Rain and wash water must stay out of a drone's electronics bay, where a thin plastic cover comes down on a sheet-metal floor. Design the seal between them. Datum: the floor's centre line at its bend, with distances measured forward along the flat sloping floor.

- The cover's edge is 2 mm wide. It runs forward 275 mm each side of the centre line, turns in at 55 mm and reaches a front edge 400 mm wide at 198 mm. Its corners are rounded by 50 and 42 mm.
- The floor reaches 1 mm beyond the cover.
- Seal only from 9 mm forward; behind that the cover steps up over the frame.
- With its screws tight, the cover's edge stands 4 mm above the floor. Formed edges are wavy.
- The cover comes off for service, and the seal should stay on the floor.
- 300 a year.

The seal must follow a wavy edge under a few light screws, so it has to be soft: closed-cell foam, which takes up no water. At 4 mm fitted height I use 6 mm sheet. That squeezes it by a third, so low spots in the edge still press on it.

The strip is 9 mm wide. Its outer edge lines up with the floor's, 1 mm outside the cover, and 6 mm lie inside the 2 mm wall. The cover can therefore sit a little to one side and still land on foam. That width also gives enough face to glue the strip to the floor, where it stays when the cover is lifted.

It is cut in one piece on a steel-rule die, as an open U that ends 9 mm forward of the bend. One piece has no joints at the corners, where butted strips would leak first.

CAD program (build123d, mm):

```python
"""Front gasket."""

import math
from build123d import *

SILL_Y = 347
NOSE_Y = -534
NOSE_HALF = 275
NOSE_BEVEL = (200, -392)
FLOOR_KNEE = -338
FLOOR_RISE = 9
GASKET_T = 6
GASKET_W = 9
Z = Vector(0, 0, 1)
CUT = Mode.SUBTRACT


def cos(degrees):
    return math.cos(math.radians(degrees))


def closed(half):
    """A whole outline from its right half."""
    return half + [(-x, y) for x, y in half[::-1]]


def outline(points, radius=0, plane=Plane.XY, inset=0):
    """A polygon, moved in by inset; radius: one for all corners, or one a corner."""
    if sum(a[0] * b[1] - a[1] * b[0] for a, b in zip(points, points[1:] + points[:1])) < 0:
        points, radius = points[::-1], radius[::-1] if isinstance(radius, list) else radius
    corners, rounds = [Vector(p) for p in points], []
    for k, here in enumerate(corners):
        into, onward = (here - corners[k - 1]).normalized(), (corners[(k + 1) % len(corners)] - here).normalized()
        r = radius[k] if isinstance(radius, list) else radius
        rounds.append((here + Z.cross(into + onward) * (inset / (1 + into.dot(onward))), r and r - inset * math.copysign(1, into.cross(onward).Z)))
    with BuildSketch() as sketch:
        Polygon(*[p for p, _ in rounds], align=None)
        for p, r in rounds:
            if r > 0:
                fillet(sketch.vertices().sort_by_distance(p)[0], r)
    return sketch.sketch.moved(plane.location)


def slab(x, y, z, mode=Mode.ADD):
    """A box between two values on each axis."""
    add(Solid.make_box(abs(x[1] - x[0]), abs(y[1] - y[0]), abs(z[1] - z[0]), Plane((min(x), min(y), min(z)))), mode=mode)


def nose_floor_plan(back):
    """The nose's outline on the sloping floor."""
    def on(y):
        return (y - FLOOR_KNEE) / cos(FLOOR_RISE)
    return closed([(NOSE_HALF + 1, back), (NOSE_HALF + 1, on(NOSE_BEVEL[1])), (NOSE_BEVEL[0] + 0.5, on(NOSE_Y))])


plan = nose_floor_plan(20)
radii = [0, 50, 42, 42, 50, 0]
back = (-SILL_Y - FLOOR_KNEE, 30)

with BuildPart() as strip_:
    extrude(outline(plan, radii), GASKET_T)
    extrude(outline(plan, radii, inset=GASKET_W), GASKET_T, mode=CUT)
    slab((-2 * NOSE_HALF, 2 * NOSE_HALF), back, (0, GASKET_T), CUT)

result = strip_.part
```
